A forearm splint is held on by webbing, 25 mm wide and 1.5 mm thick, which hangs from its side walls; we need the piece that joins webbing to wall and that a wearer can undo with one hand. The wall is 2.4 mm thick measured horizontally and leans 22° from the vertical. It has a round seat of 4.8 mm between two sprung lips, with a mouth 4.1 mm wide on top, and an 8.4 mm entry hole centred 6 mm above the seat; all holes run horizontally. The webbing passes through the piece, folds back on itself below the seat and pulls down with 15 N for hours, next to sweaty skin. 8,000 are needed a year.

The piece must click into the seat, stay there under a downward pull and lift out by hand. Acetal suits a stud that rubs past sprung lips, and 8,000 a year pay for a mould.

The stud is 4.6 mm thick. It spreads the 4.1 mm mouth and then sits with 0.2 mm of play. Its 8 mm head passes the 8.4 mm hole but not the seat. The neck is 5.6 mm long, which leaves about 3 mm of play on the wall.

The tab is cranked by 22°, so it lies along the leaning wall while the frame below hangs vertical in line with the webbing. The slot is 26 × 4.5 mm. The edge that the webbing folds over is rounded to 1.3 mm.

The bar under the slot is 7.9 mm deep and 2.8 mm thick. It bends by 15 × 26/8 = 49 N mm, under 2 MPa, so handling sets its size more than load. Two slides in the mould free the stud's head.

The model, in FreeCAD:

```python
"""Strap loop. A cranked tab with a button stud, and a frame whose lower bar takes the webbing. Its face looks along +z."""

import math
import FreeCAD as App
import Part
from FreeCAD import Vector

STRAP_WIDTH = 25
LOOP_THICK, LOOP_CRANK, LOOP_KNEE, LOOP_BAR, LOOP_END, LOOP_EDGE = 2.8, 22, -8, -20.5, -27, 0.8
LOOP_RISE = -LOOP_KNEE * math.tan(math.radians(LOOP_CRANK))
LOOP_TAB = [(0, 1, 5.5), (-9, LOOP_KNEE - 2, 0), (9, LOOP_KNEE - 2, 0)]
LOOP_FRAME = [(15, LOOP_KNEE - 3.5, 3), (-15, LOOP_KNEE - 3.5, 3), (-14, LOOP_END + 2, 2), (14, LOOP_END + 2, 2)]
LOOP_SLOT, LOOP_DIMPLE = (STRAP_WIDTH + 1, 4.5), (4.2, 0.6)
STUD_D = 4.6
STUD_HEAD = 8
STUD_NECK = 5.6
STUD_CAP = 2


def polar(radius, degrees, centre=(0, 0)):
    return Vector(centre[0] + radius * math.cos(math.radians(degrees)), centre[1] + radius * math.sin(math.radians(degrees)), 0)


def belt(wheels):
    """The straight runs of a line laid round the wheels: start, end and heading of each."""
    runs = []
    for (x0, y0, r0), (x1, y1, r1) in zip(wheels, [*wheels[1:], wheels[0]]):
        heading = math.degrees(math.atan2(y1 - y0, x1 - x0) - math.asin((r1 - r0) / math.hypot(x1 - x0, y1 - y0)))
        runs.append((polar(r0, heading - 90, (x0, y0)), polar(r1, heading - 90, (x1, y1)), heading))
    return runs


def wrap(heading_in, heading_out):
    """Degrees that the line turns on a wheel."""
    return (heading_out - heading_in) % 360


def outline(wheels):
    runs = belt(wheels)
    edges = []
    for k, (start, end, heading) in enumerate(runs):
        x, y, r = wheels[k]
        if r:
            before = runs[k - 1]
            middle = polar(r, before[2] - 90 + wrap(before[2], heading) / 2, (x, y))
            edges.append(Part.Arc(before[1], middle, start).toShape())
        edges.append(Part.LineSegment(start, end).toShape())
    return Part.Face(Part.Wire(edges))


tab, face = LOOP_THICK / math.cos(math.radians(LOOP_CRANK)), LOOP_RISE + LOOP_THICK
profile = [(LOOP_END - 1, LOOP_RISE), (LOOP_KNEE, LOOP_RISE), (-LOOP_KNEE, -LOOP_RISE), (-LOOP_KNEE, tab - LOOP_RISE),
           (LOOP_KNEE + 0.6, face), (LOOP_END - 1, face)]
points = [Vector(-STRAP_WIDTH, y, z) for y, z in profile]
loop = Part.Face(Part.makePolygon(points + points[:1])).extrude(Vector(2 * STRAP_WIDTH, 0, 0))

blanks = []
for wheels in (LOOP_TAB, LOOP_FRAME):
    sketch = outline(wheels)
    sketch.translate(Vector(0, 0, -2 * face))
    blanks.append(sketch.extrude(Vector(0, 0, 4 * face)))
loop = loop.common(blanks[0].fuse(blanks[1]).removeSplitter()).removeSplitter()

faces = [f for f in loop.Faces if f.normalAt(0, 0).z > 0.5]
rim = [e for f in faces for e in f.Edges if sum(e.isSame(other) for g in faces for other in g.Edges) == 1]
loop = loop.makeFillet(LOOP_EDGE, rim)

# Slot for the webbing, over a rounded bar
slot_y = LOOP_BAR + LOOP_THICK / 2
loop = loop.cut(Part.makeBox(*LOOP_SLOT, 4 * face, Vector(-LOOP_SLOT[0] / 2, slot_y, -2 * face)))
bar = [e for e in loop.Edges if abs(e.Length - LOOP_SLOT[0]) < 0.01 and abs(e.CenterOfMass.y - slot_y) < 0.01]
loop = loop.makeFillet(LOOP_THICK / 2 - 0.1, bar)

# A dimple over the stud
normal = Vector(0, math.sin(math.radians(LOOP_CRANK)), math.cos(math.radians(LOOP_CRANK)))
dimple_r = LOOP_DIMPLE[0] / 2
loop = loop.cut(Part.makeCone(dimple_r, dimple_r - LOOP_DIMPLE[1] * math.tan(math.radians(30)), LOOP_DIMPLE[1],
                              Vector(0, 0, tab + 0.2), -normal))

# Stud and head
stud = Part.makeCylinder(STUD_D / 2, tab / 2 + STUD_NECK + STUD_CAP / 2, Vector(0, 0, tab / 2), Vector(0, 0, -1))
rim = Part.Circle(Vector(0, 0, -STUD_NECK), normal, STUD_HEAD / 2).toShape()
head = Part.Face(Part.Wire([rim])).extrude(Vector(0, 0, -STUD_CAP))
loop = loop.fuse(stud).fuse(head).removeSplitter()

result = loop
Part.show(result)
```
